Each arm of a small drone shows a coloured position light through its underside. This piece closes the light's opening; 240,000 are needed a year.

Take z = 0 at the outside face of the arm's bottom plate, with z rising into the arm.

- The plate is 1 mm thick. Its opening is 9.1 x 4.7 mm with corners of about 1.5 mm radius.
- A circuit board 6.4 mm wide lies over the opening, its lower face at z = 2.9. A low LED on that face points down through the opening.
- The plate and board are screwed together. No screw, glue or other part may be added for this piece.
- The outside should be flush with the plate.
- The LED must not be touched, and its light should spread rather than show as a point.
- Dry outdoor use.

Since the board and plate close on the piece, its height does the fastening. A flange 11 x 6.6 mm fills the 1.9 mm between the plate's inner face and the board, so the lens is trapped without glue or clips. The lower part, 9 x 4.6 mm, drops through the opening with 0.05 mm a side and ends flush.

From the board side a pocket 8.4 x 4 mm is sunk 1.5 mm deep. It gives the LED its room and leaves a window 1.4 mm thick. The rim round the pocket is 1.3 mm wide, about the same as the window, but the two join at the flange's step through a neck only 0.5 mm thick. The neck freezes first, so the part cools unevenly, and a window fed from the flange may sink. The pocket should shrink to 7.2 x 2.8 mm, at the same depth, and the flange to 10.2 x 5.8 mm. The neck is then 1 mm thick and the rim 1.5 mm, close to the window's 1.4 mm, and the flange still overlaps the plate by 0.55 mm a side.

Milky polycarbonate spreads the light and resists chipping on the ground. At 240,000 a year it is injection moulded, parted at the flange's inner face, with draft in the pocket.

CAD program (build123d, mm):

```python
"""Arm lens. The outside face of the arm's bottom plate lies at z = 39.7 here, and the middle of its opening at x = 32, y = 0."""

import math
from functools import cache
from build123d import *

WALL = 1.0
DRAFT = 1.0
ARM_Z = (39.7, 50.2)
COVER_SEAT_Z = 42.6
LENS_U, LENS, LENS_LAP = 32, (9, 4.6), 1
SUB = Mode.SUBTRACT


def tan(degrees):
    return math.tan(math.radians(degrees))


def rect(x0, x1, y0, y1, radius=0):
    return [(x0, y0, radius), (x1, y0, radius), (x1, y1, radius), (x0, y1, radius)]


def centred(x, y, width, height, radius=0):
    return rect(x - width / 2, x + width / 2, y - height / 2, y + height / 2, radius)


def level(axis, at):
    """The sketch plane across an axis: its coordinates are (x, y), (x, z) or (y, z)."""
    return {"z": Plane.XY.offset(at), "y": Plane.XZ.offset(-at), "x": Plane.YZ.offset(at)}[axis]


def outline(corners, at, axis="z", inset=0.0):
    """A closed outline through corners (a, b, radius), moved in by inset."""
    points = [Vector(*c[:2]) for c in corners]
    hand = math.copysign(1, sum(p.cross(q).Z for p, q in zip(points, points[1:] + points[:1])))
    bends = []
    for k, corner in enumerate(corners):
        u, v = (points[k] - points[k - 1]).normalized(), (points[(k + 1) % len(points)] - points[k]).normalized()
        turn = math.atan2(u.cross(v).Z, u.dot(v))
        left = Vector(-u.Y - v.Y, u.X + v.X).normalized()
        tip = points[k] + left * (hand * inset / math.cos(turn / 2))
        radius = max(corner[2] - inset * hand * math.copysign(1, turn), 0.2) if corner[2:] and corner[2] else 0
        reach = radius * abs(math.tan(turn / 2))
        bends.append((tip - u * reach, tip + left * math.copysign(radius / math.cos(turn / 2) - radius, turn), tip + v * reach))
    edges = []
    for bend, following in zip(bends, bends[1:] + bends[:1]):
        if (bend[2] - bend[0]).length > 1e-6:
            edges.append(Edge.make_three_point_arc(*bend))
        if (following[0] - bend[2]).length > 1e-6:
            edges.append(Edge.make_line(bend[2], following[0]))
    return level(axis, at) * Wire(edges)


def blend(*sections, ruled=True, mode=Mode.ADD):
    """Feature: a loft through outlines."""
    add(Solid.make_loft(list(sections), ruled), mode=mode)


def pad(corners, start, end, draft=0.0, axis="z", inset=0.0, mode=Mode.ADD):
    """Feature: an outline extruded from start to end, narrowing by the draft."""
    first = outline(corners, start, axis, inset)
    if draft:
        blend(first, outline(corners, end, axis, inset + abs(end - start) * tan(draft)), mode=mode)
    else:
        add(Solid.extrude(Face(first), level(axis, end).origin - level(axis, start).origin), mode=mode)


COVER_TOP = ARM_Z[0] + WALL


@cache
def make_arm_lens():
    with BuildPart() as lens:
        window = centred(LENS_U, 0, *LENS, 1.5)
        pad(window, ARM_Z[0], COVER_TOP)
        pad(window, COVER_TOP, COVER_SEAT_Z, inset=-LENS_LAP)
        pad(window, COVER_SEAT_Z, COVER_TOP + 0.4, DRAFT, inset=0.3, mode=SUB)
    return lens.part


result = make_arm_lens()
```
